Design the fixed pin on which a belt wheel turns at the open end of a robot's boom.

- The wheel runs on two ball bearings, 12 mm bore and 8 mm wide, with a 4 mm ring between them: a stack of 20 mm. The faces of their inner rings are 16.3 mm across.
- On one side stands an aluminium plate with an M6 thread on the wheel's axis. The stack has to start 1.5 mm from this plate, so that the belt runs true and the wheel doesn't rub.
- On the other side is a washer, 16 mm across, under the head of the M6 screw.
- The belt pulls with 800 N at the middle of the stack.
- Tightening the screw must not squeeze the bearings.
- It stands in rain and is never greased. 150 a year.

The pin is a sleeve that the M6 screw clamps against the plate, so the screw's force goes through the sleeve and not through the bearings. Its bearing seat is 20.1 mm long for a 20 mm stack. The washer therefore lands on the pin and leaves the inner rings 0.1 mm free.

A collar 1.5 mm thick sets the distance to the plate. At 15.5 mm across it bears on the inner ring only.

The seat is 11.99 mm in diameter, for a sliding fit in the bearings, and has a small chamfer at its free end. The 6.2 mm hole keeps it close to the screw's axis.

800 N at 10 mm from the shoulder is 8 N·m, or about 50 MPa in the sleeve alone. Stainless 304 carries that and needs no coating on the fit. It is turned and drilled from bar, parted off and faced.

The part in build123d (millimetres):

```python
"""Idler axle. z = 0 is the collar's shoulder, where the stack of bearings starts; the plate's face is at z = -1.5."""

from build123d import *

WORM_W = 56
SLEEVE_OUT = 3.5
FIT = 0.02
BOOM_W = 50
PULLEY_W = 20
BELT_X = WORM_W + SLEEVE_OUT + (PULLEY_W - BOOM_W) / 2  # from the middle of the boom
IDLER_PLATE_T = 8
BEARING, AXLE_L, AXLE_COLLAR = (12, 28, 8), PULLEY_W + 0.1, 15.5  # bearing 6001
COLLAR_T = BELT_X - (BOOM_W + PULLEY_W) / 2 - IDLER_PLATE_T


def lathed(*corners):
    """The half section of a round piece, from corners (diameter, z)."""
    with BuildSketch(Plane.XZ) as section:
        with BuildLine():
            Polyline(*[(d / 2, z) for d, z in corners], close=True)
        make_face()
    return section.sketch


d, hole = BEARING[0] - FIT / 2, 6.2
with BuildPart() as part:
    revolve(lathed((hole, -COLLAR_T), (AXLE_COLLAR, -COLLAR_T), (AXLE_COLLAR, 0), (d, 0), (d, AXLE_L - 0.3), (d - 0.6, AXLE_L), (hole, AXLE_L)), Axis.Z)

result = part.part
```
